The top plate of a six-armed drone's hub ties the arm clamps together and carries the electronics above. All positions are from the hub's centre, with arms every 60 degrees from 0.

- Each arm has two clamps below the plate, 42 mm wide and 10 mm thick, at radii of 71 and 141 mm. Each has a round-ended locating spigot of 20 x 6 mm, 1.2 mm high, lying across the arm, and M3 bolts 17 mm to either side.
- Full thrust pushes up about 200 N at an outer clamp and pulls down 160 N at an inner one.
- Six M3 spacers stand at 120 mm radius, midway between the arms.
- Four rubber dampers for 8 mm holes sit at (±64, ±37) mm.
- Cable grommets for 14 mm holes sit at 92 mm radius, at 30, 150 and 270 degrees.
- Plugs out to 55 mm radius must be reached from above.
- A rain wall of 64.2 mm inside radius seals against the underside.
- 20 a year; weight matters.

Everything here is a hole in a flat sheet, so I laser cut it from 1.5 mm 6061-T6 and anodise it. The outline has twelve sides and is 304 mm across. To save weight it ends 6 mm beyond the outer clamps.

Slots of 20.2 x 6.2 mm take the spigots with 0.1 mm of play to each side. The 3.4 mm bolt holes leave 0.2 mm, so it is the spigots that place the clamps and take their sideways loads. An outer clamp's 200 N is shared by two bolts, 100 N each.

The central opening is 120 mm across. It clears the plugs by 5 mm all round and still leaves 4.2 mm of plate inside the rain wall to seal against. It also stays 10 mm from the damper holes. Thirty M3 clearance holes, three 14 mm ports and four 8 mm damper holes make up the rest.

The part in CadQuery (millimetres):

```python
"""Upper plate."""

import math
import cadquery as cq

CLEAR = {3: 3.4, 4: 4.5, 5: 5.5, 6: 6.6}  # clearance holes
ROTORS = 6
PLATE_T = 1.5
HUB_R = 152
HUB_LOBE = 26
CLAMP_R = (71, 141)
CLAMP_BOLT_Y = 17
SPIGOT_L = 20
SPIGOT_W = 6
SPIGOT_PLAY = 0.2
STANDOFF_R = 120
HUB_OPENING = 120
PORT_R = 92
PORT_D = 14
DAMPER_HOLE = 8
DAMPER_AT = [(x, y) for x in (-64, 64) for y in (-37, 37)]


def turned(point, angle):
    c, s = math.cos(math.radians(angle)), math.sin(math.radians(angle))
    return point[0] * c - point[1] * s, point[0] * s + point[1] * c


def ring(radius, count, start=0):
    return [turned((radius, 0), start + 360 / count * k) for k in range(count)]


CLAMP_BOLTS = [turned((r, s * CLAMP_BOLT_Y), 60 * k) for k in range(ROTORS) for r in CLAMP_R for s in (-1, 1)]
PORTS = ring(PORT_R, 3, 30)  # at 30, 150 and 270 degrees
STANDOFFS = ring(STANDOFF_R, ROTORS, 30)

plate = (
    cq.Workplane("XY")
    .polyline([turned((HUB_R, s * HUB_LOBE), 60 * k) for k in range(ROTORS) for s in (-1, 1)])
    .close()
    .extrude(PLATE_T)
    .edges("|Z")
    .fillet(10)
    .faces(">Z")
    .workplane(origin=(0, 0, 0))
)

for radius in CLAMP_R:
    plate = (
        plate.polarArray(radius, 0, 360, ROTORS)
        .slot2D(SPIGOT_L + SPIGOT_PLAY, SPIGOT_W + SPIGOT_PLAY, 90)
        .cutThruAll()
    )

for points, d in (
    (CLAMP_BOLTS + STANDOFFS, CLEAR[3]),
    (PORTS, PORT_D),
    (DAMPER_AT, DAMPER_HOLE),
    ([(0, 0)], HUB_OPENING),
):
    plate = plate.pushPoints(points).hole(d)

result = plate
```
